We need the shell of a robot's wrist joint, 300 a year. Datum: where the joint axis z meets the port axis x.

- A motor and gear cartridge enters from below. It is Ø80 up to its shoulder at z = -36 and Ø61 above. Ten M3 screws on Ø74 hold it, at 30° pitch. At 0° and 180° two screw tips stand 2 mm proud instead.
- The shell ends at z = -64.65, on an Ø86 neck for a rubber band that starts at z = -58.
- The port face is at x = 47.5. The previous link's Ø63.92 end enters it by 5.85, with eight M4 threads on Ø42 and a 3 mm dowel on the same circle, toward +z. A 4.5 x 9.5 plug passes through.
- A cap closes the outer corner at 45°, on a seat centred 1.4 mm outside the datum, by four M3 screws at ±40.5 along and ±22 across, which enter 5.5 mm.

The outside runs flush with an Ø92 tube. Peak torque is 70 N·m. It gets hosed down.

The room inside turns a corner, so I cast it: A356 in sand, round one core, which suits 300 a year. The foundry heat treats it to T6, as the metal is too soft under the screw heads as cast. The body is a mitred Ø92 elbow with 4.5 walls, cut off at 45° for the cap.

Only the fits are machined. The cartridge bore is 80.06. It ends at a ring 11 thick, bored 62, which takes the ten M3 threads. The two beside the low end of the cap's seat run through, as there is less metal there. Two 3.4 holes receive the screw tips and so clock the cartridge. The cap's seat cuts the ring at 180°, so the hole there has only 1 mm of metal at its middle and runs through. That still holds the tip sideways, but the tip stands 1 mm out of the seat. Further out the seat cuts into the cartridge bore too, and the edge of the cartridge's shoulder stands out by up to 2 mm along z. The cap must leave both room.

The port has an Ø64 recess and behind it a web of 7, spot-faced inside to 5.5 under the screw heads. Eight M4 at about 4.4 kN hold 8 x 4.4 x 0.15 x 21 = 111 N·m by friction, against 70. A 26 mm hole lets the plug through.

The cap's threads are blind, 6.3 deep in cast bosses, so water can't follow them in. Paint protects the outside.

The part in CadQuery (millimetres):

```python
"""Wrist housing."""

import math
import cadquery as cq

PITCH = {2.5: 0.45, 3: 0.5, 4: 0.7, 5: 0.8, 6: 1, 8: 1.25}
CLEARANCE = {2.5: 2.9, 3: 3.4, 4: 4.5, 5: 5.5, 6: 6.6, 8: 9}
LEAD_IN = 0.5
GEAR_SEAT_PLAY = 0.06  # on the housing's bore, as the gear unit comes at its size
SLIP = 0.02
GEAR_SCREWS = 12
SLIDE_RING = 1.5
SEAT_FLANGE = 1.5
SEAM_FOAM_SQUEEZED = 2
ELBOW_ROWS = 21
CORNER_FULLNESS = 10
BOSS_RISE = 8
PASS_RUN_OUT = 4
CAP_THREAD = 6.3
CAST_STOCK, CAST_FILLET = 1.5, 3

# The sizes of the joint module
d, wall, main, port, gap, cut = 92, 4.5, 58, 47.5, 11.65, 2
neck_d, ring_h, pass_d = 86, 11, 62
cap_screws, cap_m = (40.5, 22), 3
gear_d, gear_circle, gear_m, gear_screw_l, gear_z = 80, 74, 3, 28, -59
race_w, brim_t, spline_h, adapter_t, carrier_flange = 13, 3, 8, 3, 4
output_d, output_t = 64, 8.5
port_circle, port_screws, port_m, port_seat = 42, 8, 4, 36.15
spot_d, port_hole, dowel_d, dowel_r = 8, 26, 3, 21

# The levels along its axis that follow from them
neck_end = -main - gap + SLIDE_RING + SEAM_FOAM_SQUEEZED + SEAT_FLANGE
output_z = gear_z - spline_h - output_t
recess = -output_z - main - gap
seat_z = gear_z + race_w + brim_t + adapter_t + carrier_flange
ring_top = seat_z + ring_h


def polar(r, angle):
    return r * math.cos(math.radians(angle)), r * math.sin(math.radians(angle))


def drilled(at, d, depth):
    """A hole down from each of the points of a workplane."""
    return at.circle(d / 2).extrude(-depth)


def tapped(at, m, depth):
    """A blind thread with its core hole."""
    return drilled(at, m, depth).union(drilled(at, m - PITCH[m], depth + 2 * PITCH[m]))


def seated(at, d, depth):
    """A bore with a lead-in."""
    lead_in = cq.Solid.makeCone(d / 2 + LEAD_IN, d / 2 - LEAD_IN, 2 * LEAD_IN, at.plane.origin, at.plane.zDir * -1)
    return drilled(at, d, depth).union(cq.Workplane(obj=lead_in))


def oval(far, near, half_width):
    """An ellipse across y, between two points (x, z)."""
    x, z = (far[0] + near[0]) / 2, (far[1] + near[1]) / 2
    along_x, along_z = (near[0] - far[0]) / 2, (near[1] - far[1]) / 2
    circle = cq.Wire.assembleEdges([
        cq.Edge.makeCircle(1, angle1=0, angle2=180),
        cq.Edge.makeCircle(1, angle1=180, angle2=360),
    ])
    return circle.transformGeometry(cq.Matrix([
        [along_x, 0, -along_z, x],
        [0, half_width, 0, 0],
        [along_z, 0, along_x, z],
    ]))


def elbow_body(wall=0.0):
    """The mitred elbow of a housing: ovals that fan out round its inner corner."""
    r, rows = d / 2 - wall, []
    for k in range(ELBOW_ROWS):
        t = k / (ELBOW_ROWS - 1)
        slope = [min(1, 2 - 2 * t), min(1, 2 * t)]
        corner = sum(v ** CORNER_FULLNESS for v in slope) ** (-1 / CORNER_FULLNESS)
        throat = math.hypot(*slope) ** -1
        far = (port - (port + r) * slope[0] * corner, -main + (main + r) * slope[1] * corner)
        near = (port - (port - r) * slope[0] * throat, -main + (main - r) * slope[1] * throat)
        rows.append(oval(far, near, r))
    return cq.Workplane(obj=cq.Solid.makeLoft(rows))


def cap_plane(lift=0.0):
    """The slanted seat of a cap: x runs up it toward the port, z out of the housing."""
    seat = cq.Plane(origin=(-cut / 2, 0, cut / 2), xDir=(1, 0, 1), normal=(-1, 0, 1))
    return cq.Workplane(seat).workplane(offset=lift)


def cap_screw_spots():
    along, across = cap_screws
    return [(u, v) for u in (-along, along) for v in (-across, across)]


def port_plane(x):
    """A workplane across the port: z out of the port, x toward the cap."""
    return cq.Workplane(cq.Plane(origin=(x, 0, 0), xDir=(0, 0, 1), normal=(1, 0, 0)))


def port_pattern(x):
    return port_plane(x).polarArray(port_circle / 2, 180 / port_screws, 360, port_screws)


def from_below(z):
    """A workplane that looks down, for what is cut from the neck's end."""
    return cq.Workplane(cq.Plane(origin=(0, 0, z), xDir=(1, 0, 0), normal=(0, 0, -1)))


def gear_angles():
    """The screws that hold a cartridge in its housing, and the two that hold it together on the bench and whose tips clock it."""
    angles = [k * 360 // GEAR_SCREWS for k in range(GEAR_SCREWS)]
    return [a for a in angles if a % 180], [0, 180]


def cast_room(floor):
    """The cored room of a housing: above its floor, behind its port's web, with bosses for the cap screws."""
    block = (
        cq.Workplane("XY")
        .box(2 * d, 2 * d, 2 * d, centered=(False, True, False))
        .translate((port_seat - CAST_STOCK - 2 * d, 0, floor))
    )
    room = elbow_body(wall).intersect(block).faces("%PLANE").edges().fillet(CAST_FILLET)
    boss_r = cap_m + 1.5
    bosses = cap_plane(BOSS_RISE)
    for u, v in cap_screw_spots():
        side = math.copysign(1, v)
        bosses = (
            bosses.moveTo(u - boss_r, side * d)
            .lineTo(u - boss_r, v)
            .threePointArc((u, v - side * boss_r), (u + boss_r, v))
            .lineTo(u + boss_r, side * d)
            .close()
        )
    return room.cut(bosses.extrude(-d / 2))


def gear_thread(angle):
    """The depth of a gear screw's thread; near the low end of the cap's seat it runs through."""
    depth = gear_screw_l - (seat_z - gear_z) + 1.5 * PITCH[gear_m]
    metal = polar(gear_circle / 2, angle)[0] + cut - seat_z
    return depth if metal > depth + gear_m else metal + gear_m


mounting, holding = gear_angles()

part = (
    elbow_body()
    .cut(cast_room(ring_top))
    .cut(cap_plane().rect(4 * d, 4 * d).extrude(2 * d))
    .union(cq.Workplane("XY", origin=(0, 0, neck_end)).circle(neck_d / 2).extrude(-main - neck_end))
    .cut(seated(from_below(neck_end), gear_d + GEAR_SEAT_PLAY, seat_z - neck_end))
    .cut(drilled(from_below(neck_end), pass_d, ring_top + PASS_RUN_OUT - neck_end))
)
for a in mounting:
    spot = from_below(seat_z).pushPoints([polar(gear_circle / 2, a)])
    part = part.cut(tapped(spot, gear_m, gear_thread(a)))
spots = from_below(seat_z).pushPoints([polar(gear_circle / 2, a) for a in holding])
part = part.cut(drilled(spots, CLEARANCE[gear_m], gear_m + 2))

# The face that every link offers a gear's output: a pilot recess, a screw circle, a dowel hole and the cables' way
web = port - port_seat + 2 * CAST_STOCK
part = (
    part.cut(seated(port_plane(port), output_d, recess))
    .cut(drilled(port_plane(port), port_hole, web))
    .cut(drilled(port_pattern(port), CLEARANCE[port_m], web))
    .cut(drilled(port_plane(port).pushPoints([(dowel_r, 0)]), dowel_d + SLIP, web))
)

# Seats for the heads of the port screws, cut from inside
part = part.cut(drilled(port_pattern(port_seat), spot_d, port_seat))

part = part.cut(tapped(cap_plane().pushPoints(cap_screw_spots()), cap_m, CAP_THREAD))

result = part
```
